- Holds a lens's rear glass and is the tie by which the optical head is clamped. 5,000 a year.
- Datum: the iris housing's rear face; plus is forward.
- Housing: 28.2 mm bore to +4.5 mm, then M28x0.5 to +8.1 mm. A 1.6 mm screw tip reaches in to 13.58 mm radius at +3.5 mm.
- Surrounding sleeve: 31.2 mm bore back to -4.5 mm, then 28.4 mm to -15 mm. There a clamp ring, M28x0.5 and 4 mm long, bears on it and pulls the cell back. Shims move this point by 0.9 mm either way.
- Glass: 23.95 mm diameter, 22.4 mm clear. Front surface convex, 107 mm radius, crown at -8.5 mm, with a flat rim outside 22.6 mm diameter at -9.1 mm. Rear rim at -11.73 mm.
- Glass retainer: M25.5x0.5, 3 mm long, from behind.
- Light grazes the bore.

One turned tube of aluminium 6061-T6 does both jobs, so the glass seat and the mounting pilot can be cut true to each other. A 28.15 mm pilot centres it in the housing, an M28 thread draws it in, and a 29.8 mm collar stops it on the housing's face. Between pilot and thread a neck of 26.8 mm passes under the screw tip.

The rear end carries the clamp ring's thread, 6.6 mm long, which covers the 4 mm ring at any shim. It ends at -13.4 mm, behind the glass, so the clamp thread does not squeeze the seat out of round. The wall is thinnest here: 0.85 mm, between the thread relief and the retainer's thread.

The glass sits in a 24 mm bore, its flat rim against the shoulder where the bore steps down to 22.6 mm. Ahead of it four grooves, 1.6 mm wide and 1 mm deep, break up grazing light, and the whole cell is anodised black.

CAD program (FreeCAD, mm):

```python
"""Rear cell, +Z forward.

The heights below put the datum, the housing's rear face, at TAIL_Z; the finished piece has its origin in its own rear end, 20 mm behind it.
"""

import math
import FreeCAD as App
import Part
from FreeCAD import Vector

PLAY = 0.05  # off the shafts, spigots and glasses inside the lens
EDGE = 0.3
COLLAR_EDGE, SEAT_EDGE, STEP_EDGE = 0.2, 0.15, 0.1  # smaller breaks on the narrow shoulders
FINE_CORE = 0.54
RELIEF = 0.9
CLAMP_THREAD_Z = 43
TAIL_Z = 55.5
PILOT_Z = 60
CELL_PILOT = 28.2
CELL_THREAD = 28
CELL_Z = 35.5
CELL_TOP_Z = 63.2
CELL_BORE = 22.6
REAR_THREAD = 25.5
CELL_COLLAR_Z, CELL_D, CELL_NECK, CELL_NECK_W = 53, 29.8, 26.8, 2  # the neck clears the head key screw's tip
BAFFLES, BAFFLE_Z, BAFFLE_PITCH, BAFFLE_W, BAFFLE_D = 4, 48, 2.5, 1.6, 24.6
REAR_GLASS_D = 24
REAR_FACES = ((47, 107), (44, 279))


def surface_z(face, d):
    """Height of a glass surface at a diameter."""
    vertex, radius = face
    return round(vertex - radius + math.sqrt(radius**2 - d**2 / 4), 2)


REAR_SEAT_Z, REAR_GLASS_Z = (surface_z(face, CELL_BORE) for face in REAR_FACES)
STEP_Z = REAR_GLASS_Z + 1.4

thread_r = CELL_THREAD / 2
relief_r = (CELL_THREAD - 0.8) / 2
collar_r = CELL_D / 2
pilot_r = (CELL_PILOT - PLAY) / 2
neck_r = CELL_NECK / 2
bore_r = CELL_BORE / 2
glass_r = REAR_GLASS_D / 2
core_r = (REAR_THREAD - FINE_CORE) / 2

outside = [
    (thread_r - EDGE, CELL_Z),
    (thread_r, CELL_Z + EDGE),
    (thread_r, CLAMP_THREAD_Z - RELIEF),
    (relief_r, CLAMP_THREAD_Z - RELIEF),
    (relief_r, CLAMP_THREAD_Z),
    (thread_r, CLAMP_THREAD_Z),
    (thread_r, CELL_COLLAR_Z),
    (collar_r - COLLAR_EDGE, CELL_COLLAR_Z),
    (collar_r, CELL_COLLAR_Z + COLLAR_EDGE),
    (collar_r, TAIL_Z - COLLAR_EDGE),
    (collar_r - COLLAR_EDGE, TAIL_Z),
    (pilot_r, TAIL_Z),
    (pilot_r, PILOT_Z - CELL_NECK_W),
    (neck_r, PILOT_Z - CELL_NECK_W),
    (neck_r, PILOT_Z),
    (thread_r, PILOT_Z),
    (thread_r, CELL_TOP_Z - EDGE),
    (thread_r - EDGE, CELL_TOP_Z),
]
bore = [
    (bore_r + EDGE, CELL_TOP_Z),
    (bore_r, CELL_TOP_Z - EDGE),
    (bore_r, REAR_SEAT_Z + SEAT_EDGE),
    (bore_r + SEAT_EDGE, REAR_SEAT_Z),
    (glass_r, REAR_SEAT_Z),
    (glass_r, STEP_Z + STEP_EDGE),
    (glass_r + STEP_EDGE, STEP_Z),
    (core_r, STEP_Z),
    (core_r, CELL_Z + EDGE),
    (core_r + EDGE, CELL_Z),
]

points = [Vector(r, 0, z) for r, z in outside + bore]
profile = Part.Face(Part.makePolygon(points + points[:1]))
piece = profile.revolve(Vector(0, 0, 0), Vector(0, 0, 1), 360)

# inside thread
piece = piece.cut(
    Part.makeCylinder(REAR_THREAD / 2, REAR_GLASS_Z + 0.4 - CELL_Z, Vector(0, 0, CELL_Z))
)

# baffle grooves
for k in range(BAFFLES):
    piece = piece.cut(
        Part.makeCylinder(BAFFLE_D / 2, BAFFLE_W, Vector(0, 0, BAFFLE_Z + k * BAFFLE_PITCH))
    )

result = piece.translated(Vector(0, 0, -CELL_Z))
Part.show(result)
```
